This stud joins a CAT40 toolholder to the gripper of a machining centre's drawbar, which pulls it with 12 kN (30 kN at proof) and knocks its top at each release, in cutting-fluid mist; 20,000 are needed a year. Measured from the holder's 24.5 mm end face, the holder has a 16.28 mm counterbore 5 mm deep, then a 5/8-11 UNC-2B hole usable to 30 mm, while on the other side the gripper needs a neck 9.9 to 10.0 mm across from 10 mm up, a head 14.9 to 15.0 mm across with a 45 degree underside whose outer edge is at 25.15 mm, and a top at 32.15 mm. A slotted 19.05 mm socket passes over the head, needs 3 mm of grip height and tightens the stud to 50 N m.

The neck decides the steel: at 9.96 mm across it carries 30,000 / 77.9 = 385 N/mm² at proof, while the face beside it must resist denting. Case-hardening 20MnCr5 gives a hard skin over a tough core.

The slim neck between head and flange is an undercut, so the stud is turned from bar, with all diameters cut in one holding. A 1 mm radius under the head saves bearing face for the fingers; a 3 mm radius eases the flange end, where no finger bears.

The 24 mm flange seats on the holder and a 16.2 mm pilot centres the stud with 0.08 mm of play. Two flats, 18.9 mm across, stop 2 mm above the seat, which stays a full ring. The tip ends at 26.35 mm, so it can't bottom. A 12.6 mm relief lets the threading tool run out, and an undercut at the seat does the same for the grinding wheel.

The part in build123d (millimetres):

```python
"""Pull stud, head up: Z = 0 is the threaded tip, and the holder's end face lies at SEAT_Z, 26.35 mm up."""

from math import radians, tan
from build123d import *

INCH = 25.4
LENGTH = 58.5
PROJECTION = 32.15  # 1.266 in, seat to top
GRIP_HEIGHT = 25.15  # 0.990 in, seat to the outer edge of the pull face
HEAD_D = 14.94  # 15, 0 to -0.1
NECK_D = 9.96  # 10, 0 to -0.1
PULL_ANGLE = 45
ENTRY_ANGLE = 30
ENTRY_LENGTH = 4.2
TOP_R = 0.3
ROOT_R = 1  # under the head
NECK_R = 3  # into the collar
COLLAR_D = 24
COLLAR_T = 6
COLLAR_CHAMFER = 1
SEAT_CHAMFER = 0.3
ACROSS_FLATS = 18.9  # for a 3/4 in knob socket
FLAT_HEIGHT = 4
FLAT_ROOT_R = 0.2
FLAT_CHAMFER = 0.25
PILOT_D = 16.2  # in the holder's 0.641 in counterbore
PILOT_LENGTH = 4.7
PILOT_CHAMFER = 0.5
UNDERCUT_D = 15.2  # wheel run-out at the seat
UNDERCUT_WIDTH = 1.5
UNDERCUT_R = 0.5
RELIEF_D = 12.6
RELIEF_R = 0.8
THREAD_D = 5 / 8 * INCH
THREAD_LENGTH = 15.5
THREAD_CHAMFER = 1.6
CENTRE_D = 4.25
CENTRE_ANGLE = 60
CENTRE_DRILL_D = 2
CENTRE_DEPTH = 4
SEAT_Z = LENGTH - PROJECTION
RELIEF_Z = THREAD_LENGTH + (THREAD_D - RELIEF_D) / 2
PILOT_Z = SEAT_Z - PILOT_LENGTH
UNDERCUT_Z = SEAT_Z - UNDERCUT_WIDTH
COLLAR_Z = SEAT_Z + COLLAR_T
LEDGE_Z = COLLAR_Z - FLAT_HEIGHT
GRIP_Z = SEAT_Z + GRIP_HEIGHT
ROOT_Z = GRIP_Z - (HEAD_D - NECK_D) / 2 / tan(radians(PULL_ANGLE))
ENTRY_Z = LENGTH - ENTRY_LENGTH
TOP_D = HEAD_D - 2 * ENTRY_LENGTH * tan(radians(ENTRY_ANGLE))


def corner(sketch, r, z):
    """The corner of a sketch at radius r and height z."""
    return sketch.vertices().sort_by_distance((r, z, 0))[0]


with BuildPart() as stud:
    # Turned body
    with BuildSketch(Plane.XZ) as body:
        Polygon(
            (0, 0), (THREAD_D / 2, 0), (THREAD_D / 2, THREAD_LENGTH),
            (RELIEF_D / 2, RELIEF_Z), (RELIEF_D / 2, PILOT_Z),
            (PILOT_D / 2, PILOT_Z), (PILOT_D / 2, UNDERCUT_Z),
            (UNDERCUT_D / 2, UNDERCUT_Z + (PILOT_D - UNDERCUT_D) / 2), (UNDERCUT_D / 2, SEAT_Z),
            (COLLAR_D / 2, SEAT_Z), (COLLAR_D / 2, COLLAR_Z),
            (NECK_D / 2, COLLAR_Z), (NECK_D / 2, ROOT_Z),
            (HEAD_D / 2, GRIP_Z), (HEAD_D / 2, ENTRY_Z),
            (TOP_D / 2, LENGTH), (0, LENGTH),
            align=None,
        )
        chamfer(corner(body, THREAD_D / 2, 0), THREAD_CHAMFER)
        chamfer(corner(body, PILOT_D / 2, PILOT_Z), PILOT_CHAMFER)
        chamfer(corner(body, COLLAR_D / 2, SEAT_Z), SEAT_CHAMFER)
        chamfer(corner(body, COLLAR_D / 2, COLLAR_Z), COLLAR_CHAMFER)
        fillet(corner(body, RELIEF_D / 2, RELIEF_Z), RELIEF_R)
        fillet(corner(body, RELIEF_D / 2, PILOT_Z), RELIEF_R)
        fillet(corner(body, UNDERCUT_D / 2, SEAT_Z), UNDERCUT_R)
        fillet(corner(body, NECK_D / 2, COLLAR_Z), NECK_R)
        fillet(corner(body, NECK_D / 2, ROOT_Z), ROOT_R)
        fillet(corner(body, TOP_D / 2, LENGTH), TOP_R)
    revolve(axis=Axis.Z)

    # Centre hole
    with Locations(-Plane.XY):
        CounterSinkHole(CENTRE_DRILL_D / 2, CENTRE_D / 2, CENTRE_DEPTH, CENTRE_ANGLE)

    # Two wrench flats with a broken top edge; the ledge keeps the seat a full ring
    with BuildSketch(Plane.YZ) as flats:
        Polygon(
            (ACROSS_FLATS / 2, LEDGE_Z), (COLLAR_D, LEDGE_Z), (COLLAR_D, COLLAR_Z),
            (ACROSS_FLATS / 2 - FLAT_CHAMFER, COLLAR_Z), (ACROSS_FLATS / 2, COLLAR_Z - FLAT_CHAMFER),
            align=None,
        )
        fillet(corner(flats, ACROSS_FLATS / 2, LEDGE_Z), FLAT_ROOT_R)
        mirror(about=Plane.YZ)
    extrude(amount=COLLAR_D / 2, both=True, mode=Mode.SUBTRACT)

result = stud.part
```
